Twelve M10 screws of class 10.9 hold a robot's upper arm to its shoulder reducer. Each is tightened to 30 kN, because friction has to carry 2,315 N m at peak. The arm is cast aluminium, which crushes at about 275 MPa, and the heads must not sink in.

The seat is a flat round recess, 140 mm across. The screws stand on a 112 mm circle in its middle, the first at 15°, with 16 mm heads. Two grease plugs with 10 mm heads sit 30 mm either side of the centre and must stay reachable. The place is open to workshop air. One per arm, 300 arms a year.

Without anything between, a head bears on π/4 × (16² − 11²) = 106 mm², so 30 kN presses with 283 MPa. That is just over what the casting takes.

One ring under all twelve heads cures it. Through 4 mm of steel the load spreads to about 24 mm diameter, or 357 mm², and the pressure falls to 84 MPa. Soft steel could itself dent under the heads over time, so I use 450 HB wear plate, which a laser cuts as easily as any sheet.

The outside is 136 mm, which just contains that 24 mm spread and drops into the recess. The 86 mm hole leaves the grease plugs free. Holes are 11 mm. A zinc flake coat protects the ring without an acid bath, which hard steel tolerates badly.

The model, in CadQuery:

```python
"""J2 bolt ring."""

import cadquery as cq

CLEAR = {3: 3.4, 4: 4.5, 5: 5.5, 6: 6.6, 8: 9, 10: 11}

thickness = 4
output_circle = 112
output_screw = 10
output_count = 12

result = (
    cq.Workplane("XY")
    .circle(136 / 2)
    .circle(86 / 2)
    .extrude(thickness)
    .faces(">Z")
    .workplane(origin=(0, 0, thickness))
    .polarArray(output_circle / 2, 180 / output_count, 360, output_count)
    .hole(CLEAR[output_screw])
)
```
